- Needed: the lowest cross-piece of an assist suit's shank, beside the ankle. It joins two rods, a length adjuster and a foot stirrup's pivot.
- Datum: middle of the underside; y fore and aft, z up, x outward.
- Rods: 7.8 mm, at y = ±36 mm, standing upward, each with an M4 thread in its lower end.
- Adjuster: an M6 stud at the centre, with its collar seated at z = 39 mm.
- Pivot: an 8 mm spigot, 8 mm long with an M4 thread in its tip, enters the inner face at z = 7 mm. It is drawn in from the outer side, where nothing may protrude.
- Stops: two 4 mm dowels at y = ±13 mm, z = 7 mm, reach 11.5 mm in from the inner face.
- Load: at worst the suit's whole weight, 126 N. The ankle swings freely.
- Bone is close by, so keep it slim. 10 a year.

With 126 N and no joint torque, slimness matters more than strength. I mill the bar in 6061, 14 mm wide and 14 mm high, with round ends about the rods. A hump in the middle, 28 mm long, rises to the adjuster's seat at 39 mm and holds its M6 thread.

The rods stand in 7.83 mm seats, 10 mm deep, on a 4 mm floor. Countersunk M4 screws from below pull them down. The pivot's seat is 8.01 mm across and 8 mm deep. That leaves 6 mm of floor for a countersunk M4 screw from the outer side, which lies flush. The stop pins press into 3.98 mm holes that run right through, so they can be driven out again.

CAD program (OpenSCAD, mm):

```openscad
// Ankle bar.

$fn = 96;
eps = 0.01;

M6_PITCH = 1;
M6_CORE = 5;
M4_CLEAR = 4.5;
M6_DEPTH = 12;  // of a blind thread
M4_SINK = 8.96;  // countersink for ISO 10642
LEAD_IN = 0.5;
// a dowel's hole is so much under, and a seat that is put together by hand so much over
PRESS = 0.02;
SLIP = 0.01;
STRUT_Y = 36;
ROD_SEAT = 7.83;
YOKE_T = 14;
YOKE_H = 39;
YOKE_HUMP = 28;
HUMP_R = 3;
ROD_FLOOR = 4;
// inside the shoe
ANKLE_W = 14;
ANKLE_PIVOT = 7;
ANKLE_PIN_Y = 13;
ANKLE_PIN = 4;
PIVOT_D = 8;
PIVOT_SEAT = 8;

// Directions that a hole's mouth looks along
UP = [0, 0, 0];
DOWN = [180, 0, 0];
LEFT = [0, -90, 0];
RIGHT = [0, 90, 0];


// Hole mouths at the points, on a face that looks along out.
module mouths(points, out) {
    for (p = points)
        translate(p) rotate(out) children();
}

function at_height(points, z) = [for (p = points) [p[0], p[1], z]];

// Full-diameter depth of the core hole under a blind thread.
function drill_depth(pitch, depth) = depth + 3 * pitch;

module drilled(d, depth, point = false) {
    translate([0, 0, -depth]) cylinder(d = d, h = depth + eps);
    if (point)
        translate([0, 0, -depth - 0.3 * d])
            cylinder(r1 = 0, r2 = d / 2, h = 0.3 * d);
}

module tapped(d, core, pitch, depth) {
    drilled(d, depth);
    drilled(core, drill_depth(pitch, depth), point = true);
}

module coned(d, across) {
    depth = (across - d) / 2;
    translate([0, 0, -depth])
        cylinder(r1 = d / 2, r2 = across / 2 + eps, h = depth + eps);
}

module seat(d, depth) {
    drilled(d, depth);
    coned(d, d + 2 * LEAD_IN);
}

module sunk(clear, sink, depth) {
    drilled(clear, depth + eps);
    coned(clear, sink);
}


ROD_SEATS = [for (s = [-1, 1]) [0, s * STRUT_Y, 0]];

module bar_outline(width) {
    hull()
        for (s = [-1, 1])
            translate([0, s * STRUT_Y]) circle(d = width);
}

module hump_outline(width) {
    offset(r = HUMP_R)
        square([width - 2 * HUMP_R, YOKE_HUMP - 2 * HUMP_R], center = true);
}

// The bar's body, with seats for the two rods and a hump for the length adjuster.
module slide_bar(width) {
    difference() {
        union() {
            linear_extrude(YOKE_T) bar_outline(width);
            linear_extrude(YOKE_H) hump_outline(width);
        }
        mouths(at_height(ROD_SEATS, YOKE_T), UP)
            seat(ROD_SEAT, YOKE_T - ROD_FLOOR);
        mouths(ROD_SEATS, DOWN)
            sunk(M4_CLEAR, M4_SINK, ROD_FLOOR);
    }
}


ANKLE_PINS = [for (s = [-1, 1]) [-ANKLE_W / 2, s * ANKLE_PIN_Y, ANKLE_PIVOT]];
ANKLE_SEAT = [-ANKLE_W / 2, 0, ANKLE_PIVOT];
ANKLE_SCREW = [ANKLE_W / 2, 0, ANKLE_PIVOT];

difference() {
    slide_bar(ANKLE_W);
    mouths([[0, 0, YOKE_H]], UP)
        tapped(6, M6_CORE, M6_PITCH, M6_DEPTH);
    mouths([ANKLE_SEAT], LEFT)
        seat(PIVOT_D + SLIP, PIVOT_SEAT);
    mouths([ANKLE_SCREW], RIGHT)
        sunk(M4_CLEAR, M4_SINK, ANKLE_W);
    mouths(ANKLE_PINS, LEFT)
        drilled(ANKLE_PIN - PRESS, ANKLE_W + eps);
}
```
